Two of these go into each gripper, 8,000 a year. Each lines a hole for an M3 screw through a glass-filled nylon body 20 mm thick. Datum: the body's middle plane. At both ends a hexagon pocket, 5.7 mm across flats, comes down to 7.5 mm from that plane and takes either a nut or a screw head. The piece is in the mould when the body is shot, and the mould shuts on its ends. Between 5.2 mm either side of the plane, the plastic round it is only 3.7 mm in radius; beyond that there is more. On a flat bracket the screw pulls 1 kN, which the plastic must carry at no more than 25 MPa. With a spacer in the pocket only metal is clamped, at up to 2 kN.

The screw's pull has to reach the plastic over enough area, so this is a spool: a 4.5 mm tube with a 7.5 mm flange, 1 mm thick, at each end. The length is 15 mm, from pocket floor to pocket floor.

The hexagon measures 6.6 mm over its corners, so each flange is a pocket's whole floor and the mould can shut on it. On a flat bracket, the far flange bears on 28 mm² and the near one on the 16 mm² outside the hexagon. That gives 1,000 / 44 = 23 MPa.

The 3.2 mm bore passes the screw, and a small countersink clears the fillet under its head. The tube's section is 7.9 mm², so 2 kN makes 254 MPa. Brass bar must be half-hard for that. It turns quickly, and the parted end is faced in a second chucking so that both flanges seal against the mould.

The model, in build123d:

```python
"""Mounting sleeve. The seat of an M3 screw's head or nut. On a flat bracket the flanges spread 1 kN (0.6 N m, the most allowed) into the plastic
at 23 MPa; with a spacer in the pocket toward the bracket, the screw clamps metal only and takes 1.2 N m."""

from build123d import *

BODY_T = 20
NUT_DEPTH = 2.5
M3_FILLET_D = 3.6
SLEEVE_D, SLEEVE_BORE = 4.5, 3.2  # passes an M3 screw
SLEEVE_FLANGE_D, SLEEVE_FLANGE_T = 7.5, 1  # each flange is the whole floor of a nut pocket
SLEEVE_L = BODY_T - 2 * NUT_DEPTH
SIDES = (-1, 1)


def sleeve_blank():
    """Outside of a mounting sleeve: a spool with a flange at each end."""
    with BuildPart() as blank:
        Cylinder(SLEEVE_D / 2, SLEEVE_L)
        with Locations(*[(0, 0, side * (SLEEVE_L - SLEEVE_FLANGE_T) / 2) for side in SIDES]):
            Cylinder(SLEEVE_FLANGE_D / 2, SLEEVE_FLANGE_T)
    return blank.part


with BuildPart() as sleeve:
    add(sleeve_blank())
    for face in (Plane.XY, Plane.XY.rotated((180, 0, 0))):
        with Locations(face.offset(SLEEVE_L / 2)):
            CounterSinkHole(SLEEVE_BORE / 2, M3_FILLET_D / 2, SLEEVE_L / 2, 90)

result = sleeve.part
```
